- Inner half of a two-part track sprocket. It takes the motor's torque and drives the track's inner edge.
- Datum: the flat inner face of its toothed ring, z outward from the robot.
- Coupling: 11 mm shoulder at z = 3.8; from there a 6 mm hexagon, 6.8 mm over its corners, runs to z = 14.15.
- Track: round pegs 3.2 mm across at 7.7 mm pitch, twenty to a turn, reaching from z = -0.7 to 3.5. Link flanks begin at z = 2.7.
- Outer half: meets this one at z = 16. Its 13.5 mm spigot reaches in to z = 12.4. Two opposite dogs, 2 mm wide and 1.8 mm high, reach a radius of 9.3 mm, in line with a tooth.
- Torque: 0.35 N m at stall. Dry indoor use.
- Needed: 8,000 a year.

The torque enters at a small hexagon and leaves at a ring over 50 mm across. A trumpet joins the two: it narrows steadily from the ring to a 23.4 mm waist, so it leaves a simple two-part mould. ABS suits the moulding and the cemented joint.

Twenty teeth at 7.7 mm put the pegs on a 24.6 mm radius. Each peg sits in a 1.7 mm radius, 0.1 mm over its own, between flanks at 25°. The ring is 2.2 mm thick and sits 0.5 mm from the link flanks.

A boss in the hollow reaches back to the shoulder at z = 3.8. Its hexagon socket is drafted from both ends and is tightest at the middle, 6.05 mm across flats, so the play stays small over the whole length.

At the waist, a 13.65 mm recess leaves room for cement round the spigot, and two notches take the dogs. Small bolt heads and a raised lip decorate the ring.

The part in build123d (millimetres):

```python
"""Sprocket dish."""

import math
from build123d import *

OVERALL_W = 193
PITCH = 7.7
TEETH = 20
TOOTH_ANGLE = 360 / TEETH
PITCH_R = PITCH / 2 / math.sin(math.radians(TOOTH_ANGLE / 2))
LEAD = 0.3  # lead-in chamfers
DRAFT, SEAT_DRAFT = math.tan(math.radians(1)), math.tan(math.radians(0.6))
TRACK_W = 45
KNUCKLE_R = 1.6
TRACK_X = OVERALL_W / 2 - TRACK_W
SHEET = 2
EAR_X = 37  # from the robot's middle to the inner face of the side plate that carries the motor
COUPLING_L = 15
COUPLING_GAP = 2
HEX_AF, HEX_CORNER_D, HEX_FIT = 6, 6.8, 0.05  # hexagon with turned corners, and its play in the sprocket
COUPLING_X = EAR_X + SHEET + COUPLING_GAP
SPROCKET_INSET = 0.7
RING_T = 2.2
SEAM_Z = 16
TIP_R, TOOTH_TIP_R, FLANK_ANGLE, SEAT_PLAY = 26.2, 0.9, 25, 0.1
WALL = 1.8
MOUTH_R, FLARE_R, WAIST_R = 18.6, 19.5, 11.7
FLOOR_Z, STEP_D, STEP_Z, BOSS_D = 13, 16.6, 10.4, 11.4
HUB_D = 21.6
HUB_BORE_D = 10.5
HUB_WALL = 1.5
STUD_R, STUD_D, STUD_H = 21.2, 1.3, 0.4
BEAD_H = 0.4
LIP_R = 19.6  # raised lip round the trumpet's mouth
SPIGOT_Z, DOG_W, DOG_H, MOULD_FIT, GLUE_GAP = 12.4, 2, 1.8, 0.2, 0.15  # the halves are cemented on a spigot and keyed by two dogs
SPROCKET_X = TRACK_X + SPROCKET_INSET
BOSS_Z = COUPLING_X + COUPLING_L - SPROCKET_X
SPIGOT_D = HUB_BORE_D + 2 * HUB_WALL
HEX_WAIST_Z = (BOSS_Z + SPIGOT_Z) / 2
UP = (Align.CENTER, Align.CENTER, Align.MIN)
DOWN = (Align.CENTER, Align.CENTER, Align.MAX)


def polar(radius, angle):
    return radius * math.cos(math.radians(angle)), radius * math.sin(math.radians(angle))


def section(*points):
    """Half of a round piece, from (radius, z) corners; a third size rounds that corner."""
    with BuildSketch(Plane.XZ) as half:
        Polygon(*[p[:2] for p in points], align=None)
        for r, z, rounding in (p for p in points if len(p) == 3):
            fillet(half.vertices().sort_by_distance((r, z, 0))[0], rounding)
    return half.sketch


SEAT_R = KNUCKLE_R + SEAT_PLAY
SEAT_ANGLE = math.degrees(math.asin((SEAT_R + TOOTH_TIP_R + (TIP_R - TOOTH_TIP_R) * math.sin(math.radians(FLANK_ANGLE))) / PITCH_R)) - FLANK_ANGLE


def toothed_ring():
    """Round-tipped teeth with straight flanks, a track peg's seat at the foot of each flank. One tooth lies on +x."""
    tip_centre, seat = Vector(TIP_R - TOOTH_TIP_R, 0), Vector(polar(PITCH_R, SEAT_ANGLE))
    normal = Vector(polar(1, 90 - FLANK_ANGLE))
    top, foot, root = tip_centre + normal * TOOTH_TIP_R, seat - normal * SEAT_R, Vector(polar(PITCH_R - SEAT_R, SEAT_ANGLE))
    with BuildSketch() as ring:
        with BuildLine():
            for k in range(TEETH):
                ahead = [p.rotate(Axis.Z, k * TOOTH_ANGLE) for p in (top, foot, root)]
                behind = [Vector(p.X, -p.Y).rotate(Axis.Z, k * TOOTH_ANGLE) for p in (top, foot, root)]
                RadiusArc(behind[2], behind[1], SEAT_R)
                Line(behind[1], behind[0])
                RadiusArc(behind[0], ahead[0], -TOOTH_TIP_R)
                Line(ahead[0], ahead[1])
                RadiusArc(ahead[1], ahead[2], SEAT_R)
                RadiusArc(ahead[2], behind[2].rotate(Axis.Z, TOOTH_ANGLE), SEAT_R - PITCH_R)
        make_face()
    return ring.sketch


socket_r = (SPIGOT_D + GLUE_GAP) / 2
with BuildPart() as dish:
    extrude(toothed_ring(), RING_T)
    Cylinder(MOUTH_R, RING_T, align=UP, mode=Mode.SUBTRACT)
    with BuildSketch(Plane.XZ):  # trumpet, floor, step and boss
        with BuildLine():
            Polyline((MOUTH_R, 0), (FLARE_R, 0), (FLARE_R, RING_T))
            TangentArc((WAIST_R, SEAM_Z), (FLARE_R, RING_T), tangent=(DRAFT, -1))
            Polyline((WAIST_R, SEAM_Z), (socket_r + LEAD, SEAM_Z), (socket_r, SEAM_Z - LEAD), (socket_r - DRAFT * (SEAM_Z - SPIGOT_Z), SPIGOT_Z), (0, SPIGOT_Z), (0, BOSS_Z), (BOSS_D / 2, BOSS_Z),
                     (BOSS_D / 2 + DRAFT * (STEP_Z - BOSS_Z), STEP_Z), (STEP_D / 2, STEP_Z), (STEP_D / 2 + DRAFT * (FLOOR_Z - STEP_Z), FLOOR_Z), (WAIST_R - WALL + LEAD, FLOOR_Z))
            TangentArc((WAIST_R - WALL + LEAD, FLOOR_Z), (MOUTH_R, 0), tangent=polar(1, -80))
        make_face()
    revolve(axis=Axis.Z)
    for z in (BOSS_Z, HEX_WAIST_Z, SPIGOT_Z):  # socket for the coupling, drafted from both ends
        with BuildSketch(Plane.XY.offset(z)):
            RegularPolygon((HEX_AF + HEX_FIT) / 2 + SEAT_DRAFT * abs(z - HEX_WAIST_Z), 6, major_radius=False, rotation=30)
    loft(ruled=True, mode=Mode.SUBTRACT)
    with Locations((0, 0, BOSS_Z)):
        Cone(HEX_CORNER_D / 2 + LEAD, HEX_AF / 2 - LEAD, 1, align=UP, mode=Mode.SUBTRACT)
    revolve(section((MOUTH_R, 0), (MOUTH_R + BEAD_H / 2, -BEAD_H), (LIP_R, -BEAD_H), (LIP_R, 0)), Axis.Z)
    with Locations((0, 0, SEAM_Z)):  # notches for the dogs
        Box(HUB_D - 2 * HUB_WALL + MOULD_FIT, DOG_W + MOULD_FIT, DOG_H + MOULD_FIT, align=DOWN, mode=Mode.SUBTRACT)
    with Locations((0, 0, -STUD_H)):  # bolt heads on both faces
        with PolarLocations(STUD_R, TEETH):
            Cylinder(STUD_D / 2, RING_T + 2 * STUD_H, align=UP)

result = dish.part
```
